An operator changes a worn soldering cartridge without tools, so the nut that holds it must work with bare fingers once the iron is cold. Take the barrel's lower end as zero, with heights upward. The barrel has an M14 × 1 outside thread from 0 to 5.5 mm, a relief to 7.5 mm, and above that a plain 13.97 mm outside. Against its end lies the cartridge's collar, 12.5 mm across and 2 mm thick. Under the collar comes a sleeve's flange, 12 mm across and 1.2 mm thick. The sleeve's 8.6 mm body goes on downwards and must pass through the nut. The nut must still clamp if these parts come out thin. In use the tip reaches 450 °C. Yearly need: 400.

The nut is turned from stainless steel 303 to stand the heat next to the tip. Since the barrel's thread is stainless too, it needs anti-seize.

A floor 1.5 mm thick, with an 8.8 mm hole, lets the sleeve's body through and presses on its flange. The M14 × 1 thread covers the barrel's full 5.5 mm. Above it a plain mouth, 14.4 mm wide and 1.5 mm deep, passes over the barrel's plain part. The nut can therefore rise 1.4 mm further before its thread meets that part, so thin collars are still clamped.

The upper 5.3 mm is a band 18 mm across with a straight knurl of 1 mm pitch. It gives the fingers a grip at the end away from the tip. The rest is 17 mm across, and the whole nut is 12.3 mm long.

The model, in CadQuery:

```python
"""Cap nut. Heights run up from its lower face, which lies 4.7 mm below the barrel's end."""

from math import pi, sqrt
import cadquery as cq

BREAK = 0.3  # broken edges and small lead-ins
LEAD = 0.5  # height of the cone that leads up to the knurled band
NUT_D = 17
NUT_H = 12.3
NUT_WALL = 1.5
NUT_HOLE = 8.8
KNURL_D, KNURL_H = 18, 5.3  # the knurled band
KNURL_PITCH, KNURL_GROOVE = 1, 0.3  # straight knurl, DIN 82 RAA 1
BARREL_D = 14
NUT_PITCH = 1
NUT_TAP = 9.2
NUT_MOUTH_D, NUT_MOUTH_L = 14.4, 1.5  # passes over the plain barrel, which leaves the nut 1.4 to take up


def section(*points):
    """The half section of a round piece, from diameters and heights."""
    return cq.Workplane("XZ").polyline([(d / 2, z) for d, z in points]).close()


def knurl(d, low, high):
    """The grooves of a straight knurl on that diameter, between two heights."""
    return (
        cq.Workplane("XY", origin=(0, 0, low))
        .polarArray(d / 2, 0, 360, round(pi * d / KNURL_PITCH))
        .polygon(4, KNURL_GROOVE * sqrt(2))
        .extrude(high - low)
    )


band = NUT_H - KNURL_H
nut = (
    section(
        (NUT_HOLE, 0),
        (NUT_D - 2 * BREAK, 0),
        (NUT_D, BREAK),
        (NUT_D, band),
        (KNURL_D, band + LEAD),
        (KNURL_D, NUT_H - BREAK),
        (KNURL_D - 2 * BREAK, NUT_H),
        (NUT_HOLE, NUT_H),
    )
    .revolve(360, (0, 0, 0), (0, 1, 0))
    .faces(">Z").workplane().hole(BARREL_D - NUT_PITCH, NUT_H - NUT_WALL)
    .faces(">Z").workplane().hole(BARREL_D, NUT_TAP)
    .faces(">Z").workplane().hole(NUT_MOUTH_D, NUT_MOUTH_L)
    .faces(">Z").edges(cq.selectors.RadiusNthSelector(0)).chamfer(BREAK)
    .cut(knurl(KNURL_D, band, NUT_H))
)

result = nut
```
